- Links a welding robot's shoulder to its elbow, 760 mm apart on parallel axes.
- Datum: shoulder axis at its output face; z towards the elbow, y outward.
- Shoulder output: 160 mm across, twelve M12 on 120 mm; fixed housing round it up to y -16. Peak 2,700 N m.
- Elbow output: face at y -20, 132 mm across, eight M10 on 98 mm; housing round it up to y -34. Peak 1,029 N m.
- Shoulder stops: two pins with 52 mm buffers, 165 mm from the axis (met 56° behind the arm's line) and 294 mm (24° ahead). The buffers span y -14 to 24.
- Elbow stop: a pin with a 52 mm buffer circles the elbow axis at 153 mm; the buffer spans y -14 to 6. Travel ends with it 50° to either side of the arm's line; contact within 2.5° more.
- Wires enter on one axis and leave on the other, with plugs joined by hand inside.
- Old grease from both outputs must drain outside.
- Yearly need: 400.

The stops decide the material. The drive's peak torque alone presses the arm on the rear pin with 2,700 / 0.165 = 16.4 kN. A blow at full speed is harder: the pin takes it by bending at 1,330 N m, which at 25 mm from its root is about 53 kN. So I choose ductile iron, which is almost as castable as grey iron but not brittle. A core makes the arm a closed box with 8 mm walls, and leaves room for the wires.

At mid-length the box is about 176 x 99 mm. Its section modulus is near 189,000 mm³, so the peak torque gives under 20 MPa. Even a 53 kN blow on the front pin, 0.294 m from the axis, gives under 100 MPa, well below yield. Stiffness governs, not strength. The 8 mm walls where the pins strike must still be checked for such a blow.

Near the elbow the arm is 174 mm wide. The pin's buffer then meets the arm's own flanks about 2.4° past each end, and no extra lug is needed. Two cast lugs face the shoulder pins squarely.

Each hub has a bored seat, 14 and 12 mm deep, over its output, and stands 2 mm clear of the housing. The floors are 18 and 16 mm thick under the screw heads. The outer sides open 156 and 132 mm wide for hands and plugs. An 8 mm drilling in each hub leads grease to a threaded outlet.

The model, in build123d:

```python
"""Lower arm. The origin is on the shoulder axis, 124 mm inward of the brief's datum; x points ahead, z to the elbow and y inward, so the shoulder's output face is at y = -124."""

import math
from collections import namedtuple
from functools import cache
from build123d import *

LOWER_ARM = 760
FLOOR = Location()
DRAFT = math.tan(math.radians(1.2))
STOCK = 3  # on cast faces that are machined
LEAD_IN = 0.5  # chamfer of seats
PITCH = {3: 0.5, 4: 0.7, 5: 0.8, 6: 1, 8: 1.25, 10: 1.5, 12: 1.75, 16: 2}
CLEAR = {3: 3.4, 4: 4.5, 5: 5.5, 6: 6.6, 8: 9, 10: 11, 12: 13.5, 16: 18}
DRILL_POINT = math.tan(math.radians(20)) / 2
WAYS = {"+X": (1, 0, 0), "-X": (-1, 0, 0), "+Y": (0, 1, 0), "-Y": (0, -1, 0), "+Z": (0, 0, 1), "-Z": (0, 0, -1)}


def seat(way, at=(0, 0, 0), spin=0):
    """The place at a point whose z looks the given way."""
    return Plane(at, x_dir=(0, 1, 0) if WAYS[way][0] else (1, 0, 0), z_dir=WAYS[way]).location * Rot(0, 0, spin)


def point(frame, x=0, y=0, z=0):
    return tuple(round(v, 4) for v in (frame * Pos(x, y, z)).position)


def heading(frame, way):
    return tuple(round(v, 6) for v in (frame * Pos(*WAYS.get(way, way))).position - frame.position)


def evenly(count, first=0):
    return [first + 360 * k / count for k in range(count)]


def polar(radius, angle):
    return radius * math.cos(math.radians(angle)), radius * math.sin(math.radians(angle))


def circle_of(way, centre, pcd, angles):
    return [point(seat(way, centre), *polar(pcd / 2, a)) for a in angles]


def on_face(axis, level, spots):
    """Points on the plane axis = level, from their two other coordinates."""
    k = "XYZ".index(axis)
    return [(*s[:k], level, *s[k:]) for s in spots]


def shifted(points, way, by):
    return [tuple(v + by * w for v, w in zip(p, WAYS[way])) for p in points]


def rectangle(u0, u1, v0, v1, r):
    return [(u1 - r, v0 + r, r), (u1 - r, v1 - r, r), (u0 + r, v1 - r, r), (u0 + r, v0 + r, r)]


def filleted(corners):
    """The outline of a polygon (u, v[, radius]) with its corners rounded."""
    out = []
    for before, here, after in zip(corners[-1:] + corners, corners, corners[1:] + corners):
        r, p = here[2] if len(here) > 2 else 0, Vector(*here[:2])
        a, b = (Vector(*before[:2]) - p).normalized(), (Vector(*after[:2]) - p).normalized()
        centre = p + (a + b) * (r / abs(a.cross(b).Z)) if r else p
        out.append((centre.X, centre.Y, math.copysign(r, b.cross(a).Z)))
    return out


def arcs_of(outline, inset=0):
    """An outline runs anticlockwise like a belt round circles (u, v, r), hollow where r is negative.
    Gives each arc as start, middle, end, centre and radius; straight lines lie between them."""
    rings, normals, arcs = [(u, v, r - inset) for u, v, r in outline], [], []
    for a, b in zip(rings, rings[1:] + rings):
        normals.append(math.atan2(b[1] - a[1], b[0] - a[0]) - math.acos((a[2] - b[2]) / math.dist(a[:2], b[:2])))
    for (u, v, r), first, last in zip(rings, normals[-1:] + normals, normals):
        turn = (last - first) % math.tau if r >= 0 else -((first - last) % math.tau)
        arcs.append((*[(u + r * math.cos(t), v + r * math.sin(t)) for t in (first, first + turn / 2, last)], (u, v), r))
    return arcs


def drawn(outline, place=FLOOR, inset=0):
    arcs, edges = arcs_of(outline, inset), []
    for arc, following in zip(arcs, arcs[1:] + arcs):
        if abs(arc[4]) > 1e-9:
            edges.append(Edge.make_three_point_arc(*arc[:3]))
        edges.append(Edge.make_line(arc[2], following[0]))
    return Face(Wire(edges)).moved(place)


def drafted(outline, place, near, far, inset=0, edge=0, mode=Mode.ADD):
    """Extrudes an outline from near to far above its parting plane, with draft, and rounds the far edge."""
    with BuildPart() as body:
        loft([drawn(outline, place * Pos(0, 0, h), inset + DRAFT * abs(h)) for h in (near, far)], ruled=True)
        if edge:
            fillet(body.faces().sort_by(Axis(place))[-1 if far > near else 0].edges(), edge)
    add(body.part, mode=mode)


def turned(profile, place=FLOOR, mode=Mode.ADD):
    """Revolves a profile of (r, z[, radius]) about the z of a place."""
    revolve(drawn(filleted(list(profile)), place * Plane.XZ.location), Axis(place), mode=mode)


def section(z, x0, x1, y0, y1, radii, slant=0, parting=0, inset=0):
    """A cast section at height z: rounded corners from the front left on, draft from the parting, the front left wall slanting."""
    left, right, front = 2 * DRAFT * (y1 - parting), 2 * DRAFT * (parting - y0), math.tan(math.radians(slant)) * (y1 - parting)
    x0, x1, y0, y1, r = x0 + inset, x1 - inset / math.cos(math.radians(slant)), y0 + inset, y1 - inset, [v - inset for v in radii]
    return drawn(filleted([(x1, parting), (x1 - left - front, y1, r[0]), (x0 + left, y1, r[1]), (x0, parting), (x0 + right, y0, r[2]), (x1 - right, y0, r[3])]), Pos(0, 0, z))


Flat = namedtuple("Flat", "way at size rise corner", defaults=(0,))
Bore = namedtuple("Bore", "way at d rise cored island fit", defaults=(0, 0, False))
Drill = namedtuple("Drill", "way at d depth reamed", defaults=(False,))
Tap = namedtuple("Tap", "way at d depth")
Slot = namedtuple("Slot", "way at d depth run angle")
Back = namedtuple("Back", "way at d rise")  # a screw's seat on the far side of a flange


def machine(cuts):
    """Takes the machined features off the part that is being built."""
    for cut in cuts:
        with BuildPart() as tool:
            if isinstance(cut, Flat):
                extrude(drawn(rectangle(-cut.size[0] / 2, cut.size[0] / 2, -cut.size[1] / 2, cut.size[1] / 2, cut.corner)), cut.rise + 1, dir=(0, 0, 1))
            elif isinstance(cut, Back):
                turned([(0, 0), (cut.d / 2, 0), (cut.d / 2, -cut.rise), (0, -cut.rise)])
            elif isinstance(cut, Slot):
                with BuildSketch(Plane.XY.offset(1)):
                    SlotCenterToCenter(cut.run, cut.d, rotation=cut.angle)
                extrude(amount=-cut.depth - 1)
            elif isinstance(cut, Bore):
                r, hub, top = cut.d / 2, cut.island / 2, cut.rise
                if cut.fit and hub:
                    turned([(hub, 0), (r, 0), (r, top + 1), (hub - LEAD_IN - 1, top + 1), (hub, top - LEAD_IN)])
                elif cut.fit:
                    turned([(0, 0), (r, 0), (r, top - LEAD_IN), (r + LEAD_IN + 0.2, top + 0.2), (0, top + 0.2)])
                else:
                    turned([(hub, 0), (r, 0), (r, top + 1), (hub, top + 1)])
            elif isinstance(cut, Tap):
                r, core, deep = cut.d / 2, cut.d - PITCH[cut.d], cut.depth + 2.5 * PITCH[cut.d]
                turned([(0, 0.5), (r, 0.5), (r, -cut.depth), (core / 2, -cut.depth), (core / 2, -deep), (0, -deep - DRILL_POINT * core)])
            else:
                turned([(0, 0.5), (cut.d / 2, 0.5), (cut.d / 2, -cut.depth), (0, -cut.depth - DRILL_POINT * cut.d)])
        with Locations(*[seat(cut.way, p) for p in cut.at]):
            add(tool.part, mode=Mode.SUBTRACT)


ZERO_KEY = 5


def zero_slot(way, centre, angle, inner, outer, depth):
    return Slot(way, circle_of(way, centre, inner + outer, [angle]), ZERO_KEY, depth, outer - inner, angle)


SIDE = seat("-Y")  # outlines in x and z; heights on this plane count toward the robot's right
ARM_BUFFER = 52, 38  # diameter, length
J2_STOPS = (165, -56), (294, 24)  # rear and front: the pin's distance from the axis, and its angle ahead of the lower arm when they meet


def stop_face(lead, r):
    """A point of the lower arm's face that meets a buffer squarely."""
    return tuple(a + b for a, b in zip(polar(r, 90 - lead), polar(ARM_BUFFER[0] / 2, 90 - lead + math.copysign(90, lead))))


SHOULDER_R = 130
ARM_PARTING, ARM_WALL, ARM_BLEND = -134, 8, 10
HUB2_FACE, HUB2_BACK, HUB3_FACE, HUB3_BACK = -110, -212, -92, -198
ARM_ROWS = [  # z, half width, right, left, corner radius on the right
    (20, 112, -196, -115, 56), (100, 106, -207, -114, 50), (200, 92, -211, -113, 34), (370, 88, -207, -108, 26),
    (550, 85, -202, -100, 26), (650, 87, -197, -97, 32), (745, 90, -180, -98, 42)]
HUB2_PROFILE = [(0, HUB2_FACE + STOCK), (127, HUB2_FACE + STOCK), (128, ARM_PARTING), (127, -158, 30), (100, HUB2_BACK - STOCK, 8), (0, HUB2_BACK - STOCK)]
HUB3_PROFILE = [(0, HUB3_FACE + STOCK), (103, HUB3_FACE + STOCK), (105, ARM_PARTING), (104, -152, 24), (86, HUB3_BACK - STOCK, 8), (0, HUB3_BACK - STOCK)]
ARM_STOP_LUG = filleted([(89, 522, 5), (89, 565, 5), (64, 565, 6), (44, 640, 5), (34, 600, 20), (52, 522, 8)])
REAR_STOP_EAR = filleted([(*stop_face(J2_STOPS[0][1], 110), 3), (-76, 235, 3), (*stop_face(J2_STOPS[0][1], 190), 8)])
FRONT_STOP_WEDGE = filleted([(*stop_face(J2_STOPS[1][1], 240), 3), (*stop_face(J2_STOPS[1][1], 313), 3), (74, 298, 3)])
HUB2_AXIS, HUB3_AXIS = seat("+Y", spin=90), seat("+Y", (0, 0, LOWER_ARM), -90)


def arm_sections(inset=0):
    return [section(z, -half, half, right, left, (18, 18, r, r), parting=ARM_PARTING, inset=inset) for z, half, right, left, r in ARM_ROWS]


@cache
def lower_arm_skin():
    with BuildPart() as skin:
        loft(arm_sections())
        turned(HUB2_PROFILE, HUB2_AXIS)
        turned(HUB3_PROFILE, HUB3_AXIS)
        for z in (0, LOWER_ARM):
            roots = skin.edges().filter_by(GeomType.BSPLINE).filter_by_position(Axis.Z, z - SHOULDER_R, z + SHOULDER_R)
            fillet(roots.sort_by(SortBy.LENGTH)[-1], ARM_BLEND)
        parting = seat("-Y", (0, ARM_PARTING, 0))
        drafted(rectangle(-40, 20, 170, 218, 8), parting, -16, -23.5, edge=2)  # pad for a cable bracket
        drafted(ARM_STOP_LUG, parting, 0, ARM_PARTING - HUB3_FACE + 0.5, edge=3)  # carries a tapped M6 hole; no stop meets it
        drafted(rectangle(8, 30, 644, 668, 5), parting, -30, ARM_PARTING - HUB3_FACE + 0.5, edge=2)  # zeroing lug
        for outline in (REAR_STOP_EAR, FRONT_STOP_WEDGE):
            for far in (-16, 14):
                drafted(outline, parting, 0, far, edge=2)
    return skin.part


ELBOW_R = 106
J4_MOTOR_ANGLE, CASE_NOSE_R, J4_BELT_TEETH, J4_TEETH = -20, 54, 100, (40, 50)


def belt_centres(belt_teeth, teeth):
    """Distance between two HTD 5M pulleys."""
    r1, r2 = (5 * n / math.tau for n in teeth)
    c = 2.5 * belt_teeth
    for _ in range(20):
        a = math.asin((r1 - r2) / c)
        c = (5 * belt_teeth - r1 * (math.pi + 2 * a) - r2 * (math.pi - 2 * a)) / (2 * math.cos(a))
    return c


Reducer = namedtuple("Reducer", "name od flange pcd count screw body depth top out out_z out_pcd out_angles out_screw bore shaft end hub ratio grams")
REDUCERS = {
    "J1": Reducer("cycloidal reducer, hollow, size 120, 81 to 1, 1176 N m, with angular main bearings for 3920 N m", 256, 22, 238, 16, 10, 216, 34, 26, 200, 38, 164, range(-144, 145, 24), 12, 52, 84, 38, (84, 72, 6, 5), 81, (4700, 14700, 2000)),
    "J2": Reducer("cycloidal reducer, size 125, 141 to 1, 1225 N m, with angular main bearings for 3430 N m", 222, 22, 207, 16, 8, 188, 34, 30, 160, 46, 120, evenly(12), 12, 0, 35, -51, None, 141, (5200, 8100, 600)),
    "J3": Reducer("cycloidal reducer, size 40, 121 to 1, 412 N m, with angular main bearings for 1666 N m", 190, 18, 176, 12, 8, 158, 32, 28, 132, 42, 98, evenly(8), 10, 0, 35, -49, None, 121, (3500, 5300, 500)),
    "J4": Reducer("strain wave reducer with through bore 46, size 40, 50 to 1, 137 N m, with crossed roller bearing and input hub", 175, 14, 158, 12, 6, 140, 40, 25, 118, 30, 88, evenly(8), 6, 46, 55, -48, (64, 55, 6, 4), 50, (5236, 1540, 660)),
    "J5": Reducer("strain wave reducer, flat hollow unit 17, 50 to 1, 16 N m, bore 14, with crossed roller bearing", 80, 7, 71, 8, 3, 62, 9, 11, 54, 18, 44, range(60, 301, 48), 4, 14, 20, -14, (32, 25, 4, 3), 50, (330, 190, 60)),
    "J6": Reducer("strain wave reducer, flat hollow unit 25, 30 to 1, 27 N m, bore 37, with crossed roller bearing", 107, 6, 97, 8, 3, 86, 20, 9, 70, 12, 62, evenly(6, 15), 4, 37, 44, -26, (56, 47, 6, 3), 30, (620, 180, 140)),
}
J2_SEAT = -78
J3_SEAT = -62
R1, R2, R3, R4, R5, R6 = REDUCERS.values()
J2_FACE = J2_SEAT - R2.out_z
J3_FACE = J3_SEAT - R3.out_z
LEANS = {"Turret": -135, "Shoulder cover": 210, "Elbow cover": 155, "Junction lid": 0}
J2_ZERO = (122, 134, 10)
J2_ZERO_ANGLES = (0, 32)
J3_ZERO_ANGLE = 80
HUB2_FLOOR, HUB3_FLOOR, HUB2_MOUTH, HUB3_MOUTH = -142, -120, 78, 66
ARM_COVER_ANGLES, ARM_EARTH, ARM_TIE = evenly(6, 30), (0, HUB2_FLOOR, -38), (0, -156, LOWER_ARM - 125)
Outlet = namedtuple("Outlet", "face centre angle groove rim")
ARM_OUTLETS = {"J2": Outlet(J2_FACE, (0, (J2_FACE + HUB2_FLOOR) / 2, 0), 195, 37, 128), "J3": Outlet(J3_FACE, (0, (J3_FACE + HUB3_FLOOR) / 2, LOWER_ARM), 157.5, 27, 104)}
WAYS |= {j: heading(SIDE * Rot(0, 0, outlet.angle), "+X") for j, outlet in ARM_OUTLETS.items()}
OUTLET_MOUTHS = {j: shifted([outlet.centre], j, outlet.rim) for j, outlet in ARM_OUTLETS.items()}


@cache
def lower_arm_core():
    with BuildPart() as core:
        loft(arm_sections(ARM_WALL))
        for axis, r in ((HUB2_AXIS, 122), (HUB3_AXIS, 101)):
            turned([(0, -260), (r, -260), (r, -60), (0, -60)], axis, Mode.SUBTRACT)
        extrude(drawn(rectangle(-56, 56, -194, -150, 14), Pos(0, 0, 40)), 95, dir=(0, 0, 1))
        extrude(drawn(rectangle(-46, 46, -180, -128, 14), Pos(0, 0, LOWER_ARM - 115)), 80, dir=(0, 0, 1))
        turned([(0, HUB2_FLOOR - STOCK), (116, HUB2_FLOOR - STOCK, 8), (96, HUB2_BACK + 13, 6), (HUB2_MOUTH, HUB2_BACK + 13), (HUB2_MOUTH, HUB2_BACK - STOCK), (HUB2_MOUTH - 3, -255), (0, -255)], HUB2_AXIS)
        turned([(0, HUB3_FLOOR - STOCK), (94, HUB3_FLOOR - STOCK, 8), (93, -152, 14), (82, HUB3_BACK + 13, 5), (HUB3_MOUTH, HUB3_BACK + 13), (HUB3_MOUTH, HUB3_BACK - STOCK), (HUB3_MOUTH - 3, -240), (0, -240)], HUB3_AXIS)
        web = seat("-Y", ARM_TIE)  # with a slot for the harness's tie
        extrude(drawn(rectangle(9, 95, -18, 18, 6), web) - drawn(rectangle(17, 31, -9, 9, 4), web), 4, both=True, mode=Mode.SUBTRACT)
    return core.part


def arm_hub_cuts(z, unit, face, output, floor, back, mouth, r, cover):
    return [Bore("+Y", [(0, face, z)], 2 * r + 4, STOCK, cored=unit.out - 12),
            Bore("+Y", [(0, output, z)], unit.out - 8, STOCK), Bore("+Y", [(0, output, z)], unit.out, face - output, cored=unit.out - 16, fit=True),
            Bore("+Y", circle_of("+Y", (0, floor - 1, z), unit.out_pcd, unit.out_angles), CLEAR[unit.out_screw], output - floor + 1),
            Bore("-Y", [(0, back, z)], 2 * mouth + 52, STOCK, cored=2 * mouth - 4), Bore("-Y", [(0, floor, z)], 2 * mouth - 10, STOCK),
            Tap("-Y", circle_of("-Y", (0, back, z), 2 * mouth + 18, [a + LEANS[cover] for a in ARM_COVER_ANGLES]), 5, 9)]


LOWER_ARM_CUTS = [Flat("+Y", [(0, -162, -138.5)], (64, 24), 55, 10),  # takes off the gate
                  *arm_hub_cuts(0, R2, HUB2_FACE, J2_FACE, HUB2_FLOOR, HUB2_BACK, HUB2_MOUTH, 128, "Shoulder cover"),
                  *arm_hub_cuts(LOWER_ARM, R3, HUB3_FACE, J3_FACE, HUB3_FLOOR, HUB3_BACK, HUB3_MOUTH, 104, "Elbow cover"),
                  Tap("-Y", [ARM_EARTH], 5, 8.5), *(Slot("+Y", shifted([(0, o.face, o.centre[2])], j, o.groove / 2), 10, o.face - o.centre[1] + 4.2, o.groove, -o.angle) for j, o in ARM_OUTLETS.items()),
                  *(zero_slot("+Y", (0, HUB2_FACE, 0), a, *J2_ZERO) for a in J2_ZERO_ANGLES), zero_slot("+Y", (0, HUB3_FACE, LOWER_ARM), J3_ZERO_ANGLE, 95, 122, 4),
                  Tap("+Y", on_face("Y", -112.4, [(40, 226), (2, 226)]) + on_face("Y", -99.2, [(10, 573), (-20, 561)]), 6, 11)]  # for the user's cable brackets
ARM_EDGE_HOLES = [Tap("+X", [(88.6, -116, 545)], 6, 7), *(cut for j, o in ARM_OUTLETS.items() for cut in (Tap(j, OUTLET_MOUTHS[j], 10, 14), Drill(j, OUTLET_MOUTHS[j], 8, o.rim - o.groove)))]


def lower_arm_body():
    with BuildPart() as body:
        add(lower_arm_skin())
        for axis, unit, face, output in ((HUB2_AXIS, R2, HUB2_FACE, J2_FACE), (HUB3_AXIS, R3, HUB3_FACE, J3_FACE)):
            turned([(0, output + STOCK), (unit.out / 2 - 4, output + STOCK, 3), (unit.out / 2 - 3, face + STOCK), (0, face + STOCK)], axis, Mode.SUBTRACT)
    return body.part


CASE_SLOPE = J4_MOTOR_ANGLE + math.degrees(math.acos((ELBOW_R - CASE_NOSE_R) / belt_centres(J4_BELT_TEETH, J4_TEETH)))
WAYS["slope"] = (0, *polar(1, CASE_SLOPE))
skin = lower_arm_body()
rooms = [lower_arm_core()]
cuts = LOWER_ARM_CUTS + ARM_EDGE_HOLES

with BuildPart() as part:
    add(skin)
    for room in rooms:
        add(room, mode=Mode.SUBTRACT)
    machine(cuts)

result = part.part
```
